- Two of these squeeze the copper leaves of each fuse jaw, so that the grip lasts when the copper is hot and relaxes.
- Datum: midway between the leaves, at the height of the seats.
- Seats: one in each leaf's outer face, a 3 mm cone of 90 degrees. The outer faces are 10.3 mm apart at rest, and a blade spreads the leaves by another 1 mm.
- Wanted: about 55 N on each leaf with the blade in.
- Below the seats the leaves spread apart. Notches in their edges, 5.5 mm deep and 8 mm long up the leaf, leave a way across 16 mm below the datum.
- Room: 52 mm across, between insulating walls, at the middle pole. At the outer poles the outer wall is nearer: at their lower jaws, the tightest place, it stands 21.9 mm from the datum.
- 240,000 a year.

Steel keeps its force at temperatures where copper gives way, so this is a ring of 2.5 mm spring wire, open at the top. The two ends point at each other across a 9.0 mm gap and sit in the seats, each chamfered by 0.4 mm to fit the cone.

From each end the wire runs 7 mm outward, turns down through a half circle of 8 mm radius and crosses below through the notches. That makes the ring 41.5 mm wide, or 20.7 mm to each side. The nearest wall is 21.9 mm away, which leaves 1.2 mm, and a blade takes about 0.2 mm of that as it spreads the ring. The long way round gives the wire length to flex, and the wide bends are kind to it.

It is bent further shut than it sits, which gives the preload. The 55 N is an estimate to be checked on a sprung sample. Bending suits a plain wire shape in these numbers, and a zinc coating keeps off rust.

CAD program (build123d, mm):

```python
"""Jaw spring. An open ring of wire that squeezes both leaves of a jaw."""

from math import radians, sin
from build123d import *

JAW_GAP = 5
COPPER = 2.5
LAND = 8.5
TOE_IN = 2
WIRE = 2.5
WIRE_CHAMFER = 0.4
RING_R = 8
RING_TIP = 7
SEAT_D = 3
TOE = LAND * sin(radians(TOE_IN))
RING_GAP = JAW_GAP + TOE + 2 * COPPER - (SEAT_D - WIRE) - 2 * WIRE_CHAMFER

y, low = RING_GAP / 2 + RING_TIP, -2 * RING_R
with BuildPart() as ring:
    with BuildLine(Plane.YZ):
        Line((RING_GAP / 2, 0), (y, 0))
        ThreePointArc((y, 0), (y + RING_R, -RING_R), (y, low))
        Line((y, low), (-y, low))
        ThreePointArc((-y, low), (-y - RING_R, -RING_R), (-y, 0))
        Line((-y, 0), (-RING_GAP / 2, 0))
    with BuildSketch(Plane.XZ.offset(-RING_GAP / 2)):
        Circle(WIRE / 2)
    sweep()
    chamfer(ring.faces().filter_by(GeomType.PLANE).edges(), WIRE_CHAMFER)

result = ring.part
```
